A turning gland nut squeezes a soft rubber cable seal, and would twist it if they touched. Put a part between them that passes the push on but not the turning.

Zero is the open end of the plug's neck, whose bore is 30.4 mm at the seal's inner end and opens evenly to 30.6 mm at the neck's end. The seal's rear face starts 2.4 mm inside. From it projects a rubber collar 2 mm long and 19.4 mm across, onto which your part must hold when the nut is removed. The nut's flat shoulder has a 21 mm hole and stops against the neck's end; by then the rubber should be 2.6 mm shorter. Cable up to 17 mm passes through.

The part has to be guided by the bore before the nut reaches it. 200,000 a year, used outdoors.

The travel sets the length. With the nut at its stop the part lies wholly inside the neck, so 2.4 + 2.6 mm makes it 5 mm long. At the start it is already 2.4 mm into the bore and is centred as the nut arrives.

It is 30 mm across, about 0.3 mm clear of the bore all round, and tapers 0.6° towards the seal. Both front edges have a 0.4 mm chamfer to enter the neck and take the rubber collar.

A web 2.5 mm thick presses on the seal. Its 19 mm bore grips the 19.4 mm collar and passes the cable. Behind it, only a skirt 2.5 mm thick runs back to the nut, so the section is even and moulds without a heavy core of plastic. PA6 is stiff beside the soft rubber and does not corrode, and the shape comes from two plain mould plates.

The model, in CadQuery:

```python
"""Thrust washer, from its nut face at Z = 0 to the seal at Z = 5; with the nut at its stop, Z = 0 is the neck's end.
Its rim is in the neck's bore before the nut touches it."""

from math import radians, tan
import cadquery as cq

WALL = 2.5
DRAFT = 0.6
PLAY = 0.2
EDGE_R = 0.6
SEAT_R = 15.2
WASHER_T, WASHER_BORE_R = 5, 9.5


def lean(length, angle=DRAFT):
    return abs(length) * tan(radians(angle))


rim_r, skirt_r = SEAT_R - PLAY, SEAT_R - PLAY - WALL
washer = (
    cq.Workplane("XZ")
    .moveTo(skirt_r, 0)
    .lineTo(rim_r, 0)
    .lineTo(rim_r - lean(WASHER_T), WASHER_T)
    .lineTo(WASHER_BORE_R, WASHER_T)
    .lineTo(WASHER_BORE_R, WASHER_T - WALL)
    .lineTo(skirt_r - EDGE_R, WASHER_T - WALL)
    .tangentArcPoint((skirt_r, WASHER_T - WALL - EDGE_R), relative=False)
    .close()
    .revolve(360, (0, 0, 0), (0, 1, 0))
    .faces(">Z")
    .edges()
    .chamfer(0.4)
)

result = washer
```
